Inside a robot's spring balancer, a 40 mm rod pulls on this part, which squeezes three nested springs against the far end of a 264 mm bore. The springs measure 256, 200 and 150 mm outside, with wires of 22, 19 and 15 mm; their ends bear 12 mm behind the rod's end face, they must not touch one another, and together they press with up to 22 kN over a stroke of 206 mm. The rod's end has an M20 thread on its axis, the housing's floor comes within 42 mm of the rod's end face, air must pass as the part moves, and 1,000 a year are wanted.

Everything here is round about the rod, so I turn it from C45 and mill only the two inner spring seats. At 258 mm outside it clears the bore by 3 mm all round.

The outer spring sits round a 210 mm step. The other two stand in grooves 8 mm deep, 202 to 160 and 152 to 118 mm, which keeps the springs about 6 mm apart. Under all three the plate is 22 mm thick.

A raised hub takes the rod's end in a recess 8 mm deep, which centres it. One M20 screw holds the plate. Its head sinks into a 32 mm counterbore, so nothing stands out toward the floor, and the 13 mm web under it shears at 22,000 / (π × 30 × 13) = 18 MPa. Four 9 mm holes let air through and hold the piece for milling.

CAD program (build123d, mm):

```python
"""Spring plate. The springs bear at z = 0; the rod's end face is at z = 12, and the housing's floor lies toward -z."""

import math
from collections import namedtuple
from build123d import *

Facing = namedtuple("Facing", "way level spots d inner stock spigot", defaults=(0, 3.5, False))
Seat = namedtuple("Seat", "way level spots d depth cored fit lead_in", defaults=(0, False, True))
Drilled = namedtuple("Drilled", "way level spots d depth reamed beyond", defaults=(False, 1))  # beyond: how far the drill goes past the reamer
Pocket = namedtuple("Pocket", "way level spots wide high radius depth")
Tenon = namedtuple("Tenon", Pocket._fields)
Groove = namedtuple("Groove", "way level spots d inner depth")


def polar(radius, angle, centre=(0, 0)):
    return (centre[0] + radius * math.cos(math.radians(angle)), centre[1] + radius * math.sin(math.radians(angle)))


def ring(count, radius, start=0, centre=(0, 0)):
    return [polar(radius, start + 360 * k / count, centre) for k in range(count)]


def corners(x, y, centre=(0, 0)):
    return [(centre[0] + a * x, centre[1] + b * y) for a, b in ((1, 1), (-1, 1), (-1, -1), (1, -1))]


PITCH = {3: 0.5, 4: 0.7, 5: 0.8, 6: 1, 8: 1.25, 10: 1.5, 12: 1.75, 16: 2, 20: 2.5, 24: 3}  # ISO 261
O_GROOVE = (3.2, 2.8)  # for a 2 mm cord: how far under the bore's diameter, and how wide
LEAD = 0.5
FIT = 0.06
MIDDLE = [(0, 0)]
PISTON_THICK = 22
ROD_D = 40
SPRINGS = {"outer": (22, 256, 5.75, 534, "right"), "middle": (19, 200, 7.75, 510, "left"), "inner": (15, 150, 10.5, 505, "right")}
SPRING_SUNK, SPRING_SEATS = 8, [(outside + 2, outside - 2 * wire - 2) for wire, outside, *_ in SPRINGS.values()]
PISTON = ([(SPRING_SEATS[0][0], -PISTON_THICK), (SPRING_SEATS[0][0], 0), (SPRING_SEATS[0][1], 0), (SPRING_SEATS[0][1], SPRING_SUNK), (64, SPRING_SUNK), (64, 20)],
          [(32, -PISTON_THICK), (32, -1), (22, -1), (22, 12), (ROD_D + FIT, 12), (ROD_D + FIT, 20)])
PISTON_JIG = [Drilled("+Z", SPRING_SUNK, ring(4, 45, 45), 9, PISTON_THICK + SPRING_SUNK + 1)]  # they let the air through, and hold it for milling
PISTON_CUTS = [Groove("+Z", SPRING_SUNK, MIDDLE, *seat, SPRING_SUNK) for seat in SPRING_SEATS[1:]]


def spacer(bore, outside, *ends):
    return [(outside, z) for z in ends], [(bore, z) for z in ends]


def point(way, level, spot):
    """The place of a spot on the face at that level."""
    values = list(spot)
    values.insert("XYZ".index(way[1]), level)
    return Vector(*values)


def toward(way):
    return point(way, int(way[0] + "1"), (0, 0))


def on(way, level, spot=(0, 0)):
    """A place on a face, with z pointing out of it."""
    return Plane(point(way, level, spot), x_dir=point(way, 0, (1, 0)), z_dir=toward(way)).location


def outline(points, plane=Plane.XY):
    """A sketch through (x, y) corners; a third number rounds that corner."""
    edges, ends = [], []
    for before, here, after in zip(points[-1:] + points[:-1], points, points[1:] + points[:1]):
        corner = Vector(here[:2])
        a, b = (Vector(before[:2]) - corner).normalized(), (Vector(after[:2]) - corner).normalized()
        radius, half = here[2] if len(here) > 2 else 0, math.radians(a.get_angle(b)) / 2
        back = radius / math.tan(half)
        ends.append((corner + a * back, corner + (a + b).normalized() * (radius / math.sin(half) - radius) if radius else None, corner + b * back))
    for (start, middle, end), (following, _, _) in zip(ends, ends[1:] + ends[:1]):
        if middle is not None:
            edges.append(Edge.make_three_point_arc(start, middle, end))
        if (following - end).length > 1e-6:
            edges.append(Edge.make_line(end, following))
    return plane * Face(Wire(edges))


def rounded(wide, high, radius, centre=(0, 0)):
    return [(x, y, radius) for x, y in corners(wide / 2, high / 2, centre)]


def spin(profile, axis="Z", centre=(0, 0), mode=Mode.ADD):
    """Revolves a half section of (radius, level) about an axis."""
    way = "+" + axis
    origin, radial = point(way, 0, centre), point(way, 0, (0.6, 0.8))
    revolve(outline(profile, Plane(origin, x_dir=radial, z_dir=radial.cross(toward(way)))), Axis(origin, toward(way)), mode=mode)


def turn(outside, inside=(), mode=Mode.ADD):
    """Revolves a turned piece about z, from its outside and its bore as (diameter, z)."""
    inside = inside or [(0, outside[0][1]), (0, outside[-1][1])]
    spin([(d / 2, z) for d, z in [*outside, *reversed(inside)]], mode=mode)


def prism(points, axis, start, end, mode=Mode.ADD, taper=0):
    """Extrudes an outline along an axis, from one level to another."""
    plane = {"X": Plane.YZ.offset(start), "Y": Plane.XZ.offset(-start), "Z": Plane.XY.offset(start)}[axis]
    face, way = outline(points, plane), toward(("+" if end > start else "-") + axis)
    extrude(face if face.normal_at().dot(way) > 0 else -face, abs(end - start), taper=taper, mode=mode)


def tap_drill_depth(cut):
    return cut.depth + 2.5 * PITCH[cut.d]


def removed(cut):
    """What one machined feature takes away, with its face at z = 0."""
    tip = lambda d, depth: [(d / 2, -depth), (0, -depth - d / 2 * math.tan(math.radians(20)))]
    with BuildPart() as tool:
        if isinstance(cut, Pocket):
            prism(rounded(cut.wide, cut.high, cut.radius), "Z", -cut.depth, 1)
        elif isinstance(cut, Tenon):
            prism(rounded(cut.wide + 24, cut.high + 24, cut.radius + 12), "Z", -cut.depth, 1)
            prism(rounded(cut.wide, cut.high, cut.radius), "Z", -cut.depth, 1, Mode.SUBTRACT)
        elif isinstance(cut, Groove):
            turn(*spacer(cut.inner, cut.d, -cut.depth, 1))
        elif isinstance(cut, Facing):
            spin([(cut.inner / 2, 0), (cut.d / 2, 0), (cut.d / 2, cut.stock), (cut.inner / 2, cut.stock)])
        elif isinstance(cut, Seat):
            mouth = [(cut.d / 2 + LEAD, 1), (cut.d / 2 + LEAD, 0), (cut.d / 2, -LEAD)] if cut.fit and cut.lead_in else [(cut.d / 2, 1)]
            spin([(0, 1), *mouth, (cut.d / 2, -cut.depth), (0, -cut.depth)])
        elif isinstance(cut, Drilled):
            step = [(cut.d / 2, -cut.depth)] + [(cut.d / 2 - 0.15, -cut.depth)] * (cut.beyond > 0)
            spin([(0, 1), (cut.d / 2, 1), *([*step, *tip(cut.d - 0.3, cut.depth + cut.beyond)] if cut.reamed else tip(cut.d, cut.depth))])
        else:
            core = cut.d - PITCH[cut.d]
            spin([(0, 1), (cut.d / 2, 1), (cut.d / 2, -cut.depth), (core / 2, -cut.depth), *tip(core, tap_drill_depth(cut))])
    return tool.part


def machine(cuts, frame=Location()):
    """Takes faces, seats and holes off the piece being built."""
    for cut in cuts:
        tool = removed(cut)
        with Locations(*[frame * on(cut.way, cut.level, spot) for spot in cut.spots]):
            add(tool, mode=Mode.SUBTRACT)


def eased(outside, inside=()):
    """The same profiles with a lead-in chamfer on every square outside corner."""
    def ease(profile, side):
        out, last = [], len(profile) - 1
        for k, (d, z) in enumerate(profile):
            rises = k == 0 or profile[k - 1][1] == z and side * (d - profile[k - 1][0]) > 3 * LEAD
            falls = k == last or profile[k + 1][1] == z and side * (d - profile[k + 1][0]) > 3 * LEAD
            if d < 12:
                out.append((d, z))
            elif rises and profile[k + 1][0] == d:
                out += [(d - side * 2 * LEAD, z), (d, z + LEAD)]
            elif falls and profile[k - 1][0] == d:
                out += [(d, z - LEAD), (d - side * 2 * LEAD, z)]
            else:
                out.append((d, z))
        return out
    return ease(outside, 1), ease(inside, -1)


def turned_piece(outside, inside=(), cuts=(), seals=()):
    """seals: O-ring grooves, as the bore that each seals in and its z."""
    with BuildPart() as piece:
        turn(*eased(outside, inside))
        for bore, z in seals:
            turn(*spacer(bore - O_GROOVE[0], bore, z - O_GROOVE[1] / 2, z + O_GROOVE[1] / 2), Mode.SUBTRACT)
        machine(cuts)
    return piece.part


result = turned_piece(*PISTON, PISTON_JIG + PISTON_CUTS)
```
